A model aircraft's flap has a light foam core that needs a hard skin on its flat underside. S runs along the hinge line and V aft from it, in mm.

- Core: from S 1 to 254. Its trailing edge lies at V 67.6 at the inner end and 69.0 at the outer end.
- Hinge axis: V 0, 7 above the underside's outer face.
- Fixed wing: ends at V -0.75.
- Travel: 35° down, none up, with 2° to spare.
- Control horn: glued into the core through this skin, by a tab 2 thick at S 175, from V 10 to 30.
- Load: 0.12 N m about the hinge, from the air, taken out at the horn.
- Painted, used outdoors. The same piece, turned over, serves the other wing; 80 a year.

Foam alone would dent and twist, so its face gets 0.4 mm birch aircraft plywood. That is stiff for its weight, can be painted, and is cut flat by laser.

The front edge needs care. As the flap drops, its lower corner swings forward. A skin that began at V 0.75 would move to 0.75 cos 35° - 7 sin 35° = -3.4 and strike the wing at -0.75. So I start it at V 5.3, where a 37° bevel through the nose meets the underside. At full travel the corner then stands at V 0.3, about 1 mm clear.

The other three edges follow the core.

At S 175 a slot 2.1 mm wide lets the horn's tab through. Its round ends lie just beyond the tab, from V 9 to 31, so the tab's square corners fit. The horn is glued to skin and core together, and the skin spreads its pull.

The model, in CadQuery:

```python
"""Flap lower facing. X is S and Y is V; Z = 0 is the skin's mid-plane, 0.2 above its outer face."""

import math
import cadquery as cq

BOND = 0.1  # glue line
HALF_SPAN = 1392.5
ROOT_LE, TIP_LE = 572, 682
ROOT_CHORD, TIP_CHORD = 306, 204
HINGE_GAP = 1.5
HINGE_LAND = 2
HINGE_Z = 7
END_GAP = 1
FLAP_X, FLAP_Y, FLAP_L, FLAP_HORN = 102, 811, 255, 175
FLAP_DOWN = 35
HORN_T = 2
HORN_SLOT_FROM = 10
HORN_SLOT_TO = 30
FACING = 0.4  # birch aircraft plywood


def tan(degrees):
    return math.tan(math.radians(degrees))


def chord(x):
    return ROOT_CHORD + (TIP_CHORD - ROOT_CHORD) * abs(x) / HALF_SPAN


def station(x, percent):
    return ROOT_LE + (TIP_LE - ROOT_LE) * abs(x) / HALF_SPAN + chord(x) * percent / 100


BEVEL_SPARE = 2  # degrees that a bevel has beyond the travel


def surface_outline(front):
    start, end = END_GAP, FLAP_L - END_GAP
    return [
        (start, front),
        (end, front),
        (end, station(FLAP_X + end, 100) - FLAP_Y),
        (start, station(FLAP_X + start, 100) - FLAP_Y),
    ]


outline = surface_outline(HINGE_GAP / 2 + (HINGE_Z - HINGE_LAND / 2) * tan(FLAP_DOWN + BEVEL_SPARE))
result = (
    cq.Workplane("XY", origin=(0, 0, -FACING / 2))
    .polyline(outline)
    .close()
    .pushPoints([(FLAP_HORN, (HORN_SLOT_FROM + HORN_SLOT_TO) / 2)])
    .slot2D(HORN_SLOT_TO - HORN_SLOT_FROM + HORN_T + BOND, HORN_T + BOND, 90)
    .extrude(FACING)
)
```
